The arm joins a drone's hub to one motor. Measure along its axis from the root end.

- The root sits in a 25.06 mm bore whose mouth is at 32.8 mm. A vertical 4 mm shoulder screw crosses it at 15.3 mm.
- The motor axis is at 243.8 mm. Two 25 mm clamps, 8.5 mm wide, are centred at 221.3 and 266.3 mm. An M3 screw points down from each, its tip reaching 2 mm inside the tube's outer surface.
- Three 3 mm motor leads enter at the outer end, which must stop short of 276 mm, and run past the shoulder screw. A bought rubber bush, made for a 22 mm bore, is pressed into that end to guard them.

Full thrust is 44 N upward. The motor must stand within 1° of upright with no levelling, so the screws have to set the roll. Keep the arm under 50 g. Our store has no carbon or glass tube. Quantity: 3,000 a year.

Mass rules out aluminium. A phenolic tube of 25 x 22 mm and 273 mm length weighs about 42 g; the same in aluminium weighs 82 g, and 56 g even with a 1 mm wall.

At the lock hole the moment is at most 44 × 228.5 = 10 N m, which gives 21 MPa on the drilled section. Stiffness decides the stock: the motor end of a phenolic tube would rise about 2.6 mm at full thrust, with a modulus of 7 GPa. The same bend would tilt the motor by 44 × 211² / (2 × 7000 × 7676) = 0.0182 rad, or 1.04°, with 7676 mm⁴ as the tube's second moment of area. So at full thrust a phenolic tube would miss the 1° limit by 0.04°, before any play in the screws.

The arm is therefore made of roll-wrapped carbon tube of 25 x 22 mm, ground to 24.95–25 mm across, which has to be bought in. It fits the same seats and weighs about 47 g. With a modulus of 50 GPa along the tube, the motor end rises about 0.4 mm and the motor tilts only 0.15°, which leaves 0.85° for play in the screws.

The tube is sawn from stock with a diamond blade, and its root is chamfered 0.5 mm to enter the bore. One jig then guides the carbide reamers for all three holes, so they lie in one plane. The lock hole is 4.03 mm through both walls. The two key holes are 3.03 mm, through the top wall only. The 22 mm bore leaves 9 mm either side of the shoulder screw for the leads.

CAD program (build123d, mm):

```python
"""Arm tube. The lock hole and the key holes are reamed in one jig."""

from build123d import *

WHEELBASE = 617
MOTOR_R = WHEELBASE / 2
M3 = 3
LEAD_IN = 0.5
EDGE_BREAK = 0.3
REAMED_OVER = 0.03  # play of a locating screw in its reamed hole
LOCK_D = 4
LOCK_SEAT = LOCK_D + REAMED_OVER
ROOT_R = 80
HOLDER_SIDE = 35
SOCKET_DEPTH = 33
TUBE_D = 25  # roll-wrapped carbon tube, ground to 24.95 to 25 across
TUBE_WALL = 1.5
TUBE_BORE = TUBE_D - 2 * TUBE_WALL
END_PLAY = 0.2  # the lock screw draws the tube this far off the socket's shoulder
TUBE_START = ROOT_R + HOLDER_SIDE / 2 - SOCKET_DEPTH + END_PLAY
TUBE_L = 273
KEY_SEAT = M3 + REAMED_OVER
CLAMP_X = 22.5


def both_sides(x, y):
    return [(x, y), (-x, y)]


KEY_SCREWS = both_sides(CLAMP_X, 0)
TUBE_LOCK_X = ROOT_R - TUBE_START
TUBE_KEY_XS = [MOTOR_R + x - TUBE_START for x, _ in KEY_SCREWS]

with BuildPart() as tube:
    with BuildSketch(Plane.YZ):
        Circle(TUBE_D / 2)
        Circle(TUBE_BORE / 2, mode=Mode.SUBTRACT)
    extrude(amount=TUBE_L)
    chamfer(tube.faces().sort_by(Axis.X)[0].outer_wire().edges(), LEAD_IN)
    with Locations((TUBE_LOCK_X, 0, TUBE_D / 2)):
        CounterSinkHole(LOCK_SEAT / 2, LOCK_SEAT / 2 + LEAD_IN, counter_sink_angle=90)
    with Locations(*[(x, 0, TUBE_D / 2) for x in TUBE_KEY_XS]):
        CounterSinkHole(KEY_SEAT / 2, KEY_SEAT / 2 + EDGE_BREAK, TUBE_D / 2, 90)

result = tube.part
```
